Please draw the small black trim ring for the middle of a toy quadcopter's white nose strip. It is ornament: it looks like a sensor window, but nothing sits behind it and no light should show through. Two barrels of 4.3 mm diameter on the craft's shoulders, each with a blind bore 2.4 mm wide and 1.1 mm deep, should look the same from outside.

Take the strip's front face as zero. The strip is 1.4 mm thick there and has a 2.5 mm round through-hole. Shell ribs come to about 0.2 mm from its back. The ring must stay put when the craft bumps into things nose first, and must have no sharp edge for fingers. We build 200,000 craft a year, one ring in each.

A plug and a collar do the job. The collar is 4.3 mm across to match the shoulders and stands 1.8 mm proud, with its outer edge rounded 0.3 mm for fingers. Its shoulder takes a nose-first bump straight into the strip.

The plug is 2.4 mm in the 2.5 mm hole, which leaves 0.05 mm all round for cement. It is 1.4 mm long, so it ends flush with the strip's back and stays clear of the ribs. A 0.3 mm chamfer starts it into the hole.

The dark opening is a blind bore, 2.4 mm wide and 1.1 mm deep. That leaves a 0.7 mm floor above a solid plug, so no light passes. I mould it in black ABS, parted 0.5 mm above the shoulder.

CAD program (CadQuery, mm):

```python
"""Sensor bezel. It looks along z, and sits on the strip at z = 0."""

import cadquery as cq

BARREL_D = 4.3
BARREL_BORE = 2.4

bezel = (
    cq.Workplane("XY")
    .circle(BARREL_D / 2)
    .extrude(1.8)
    .faces(">Z")
    .edges()
    .fillet(0.3)
    .faces("<Z")
    .workplane(origin=(0, 0, 0))
    .circle(BARREL_BORE / 2)
    .extrude(1.4)
    .faces("<Z")
    .edges()
    .chamfer(0.3)
    .faces(">Z")
    .workplane(origin=(0, 0, 0))
    .hole(BARREL_BORE, 1.1)
)

result = bezel
```
